- Keeps a drone propeller's cross pin from sliding out; fitted and removed by hand, without tools.
- Datum: top face of the propeller hub, on the rotor axis.
- Hub spigot: 6 mm across, 4.1 high.
- Pin: 1.2 × 8 mm, lying across the spigot with its centre at 2.5 mm. It drives the propeller itself, so the collar carries no torque.
- Cap: pushed over the collar and held by it, bore 10.7 mm. Two opposite keys, 1.1 mm wide, reach in to radius 3.17 with their undersides at 2.1 mm. They stand 25° from the locked pin's line, on the side it came from, and must stop the collar from turning back.
- Speed to 5,000 rpm, with vibration.
- 160,000 a year, plus spares.

A ring round the pin's ends is the simplest stop: its 8.6 mm bore leaves 0.3 mm beyond each end. To hold the ring down, two inner lugs 1.65 mm high slide under the pin. The collar drops on with the pin between the lugs and twists 70°, until two stops above them meet the pin.

Two slots in the rim, 1.3 mm wide and flared at the top, let the cap's keys through. The pin is then caught between stop and key, so vibration can't undo the twist.

Six crush ribs outside stand 0.1 mm proud of the cap's bore and give it its grip. They fade out towards the top, so the cap starts easily. Acetal suits a part that slides and is refitted many times. The whole shape draws upward, without slides.

The model, in CadQuery:

```python
"""Lock collar. Drops over the cross pin, and is twisted until its lugs lie under the pin's ends. Two slots in its rim take the cap's keys.
Drawn in its place on the rotor: the hub's top face, the brief's datum, lies at z = 35.5."""

import math
import cadquery as cq

CLEAR = 0.2  # between mouldings that slip together
CRUSH = 0.2
TIGHT = 0.03
CROSS_PIN_D = 1.2
CROSS_PIN_Z = 38
HUB_TOP_Z = 35.5
HUB_SPIGOT_D = 6
UNDER_PIN_Z = CROSS_PIN_Z - CROSS_PIN_D / 2 - 0.25  # play for the lengths of gear, hub and shaft, which the thrust takes up
COLLAR_D = 10.7
COLLAR_BORE = 8.6
COLLAR_H = 4.5
COLLAR_LUG_ARC = 70
KEY_W = 1.1
KEY_Z = 2.1
KEY_ANGLE = -25
KEY_LEAD = 0.7

ORIGIN, Z_AXIS = (0, 0, 0), (0, 0, 1)


def crush_ribs(d, way, entry, end, angles, grip=CRUSH, root=CRUSH / 2):
    """Low V-shaped ribs on a shaft (way 1) or in a bore that mates with diameter d; they fade out towards the entry."""
    ramp = math.copysign(0.6, end - entry)
    sections = []
    for z, sunk in ((entry, CRUSH), (entry + ramp, 0), (end, 0)):
        tip, foot = d / 2 + way * (grip / 2 - sunk), d / 2 - way * (root + sunk)
        points = [cq.Vector(tip, 0, z), cq.Vector(foot, way * 0.3, z), cq.Vector(foot, -way * 0.3, z)]
        sections.append(cq.Wire.makePolygon(points, close=True))
    rib = cq.Workplane(obj=cq.Solid.makeLoft(sections, True))
    return [rib.rotate(ORIGIN, Z_AXIS, angle) for angle in angles]


def prism(plane, outline, half):
    """An outline on a plane, extruded to both sides."""
    return cq.Workplane(plane).polyline(outline).close().extrude(half, both=True)


def turned(outline, arc=360):
    """An outline of (radius, height), revolved about z evenly to both sides of +x."""
    shape = cq.Workplane("XZ").polyline(outline).close().revolve(arc, (0, 0, 0), (0, 1, 0))
    return shape.rotate(ORIGIN, Z_AXIS, -arc / 2) if arc < 360 else shape


under_pin, top, grip, r = UNDER_PIN_Z, HUB_TOP_Z + COLLAR_H, (HUB_SPIGOT_D + CLEAR) / 2 + 0.03, (COLLAR_D + TIGHT) / 2
stop_arc = 20
pin_arc = math.degrees(math.asin(CROSS_PIN_D / 2 / grip)) + 1

collar = turned([(COLLAR_BORE / 2, HUB_TOP_Z), (r, HUB_TOP_Z), (r, top - 1.6), (r - 0.15, top), (COLLAR_BORE / 2 + 0.03, top)])
for rib in crush_ribs(COLLAR_D, 1, top - 1.6, HUB_TOP_Z, range(KEY_ANGLE + 30, KEY_ANGLE + 390, 60)):
    collar = collar.union(rib)

lug = turned([(grip, HUB_TOP_Z), (COLLAR_D / 2 - 0.5, HUB_TOP_Z), (COLLAR_D / 2 - 0.5, under_pin), (grip, under_pin)], COLLAR_LUG_ARC)
stop = turned([(grip + 0.1, under_pin), (COLLAR_D / 2 - 0.5, under_pin), (COLLAR_D / 2 - 0.5, top - 1), (grip + 0.1, top - 1)], stop_arc)
for turn in (0, 180):
    collar = collar.union(lug.rotate(ORIGIN, Z_AXIS, turn + pin_arc + stop_arc - COLLAR_LUG_ARC / 2))
    collar = collar.union(stop.rotate(ORIGIN, Z_AXIS, turn + pin_arc + stop_arc / 2))

half = (KEY_W + CLEAR) / 2
flank = [(half, HUB_TOP_Z + KEY_Z - 0.3), (half + 0.05, top - KEY_LEAD), (half + 0.05 + KEY_LEAD, top)]
slot = prism("YZ", flank + [(-y, z) for y, z in reversed(flank)], 1.5).translate((r, 0, 0))
for turn in (0, 180):
    collar = collar.cut(slot.rotate(ORIGIN, Z_AXIS, turn + KEY_ANGLE))

result = collar
```
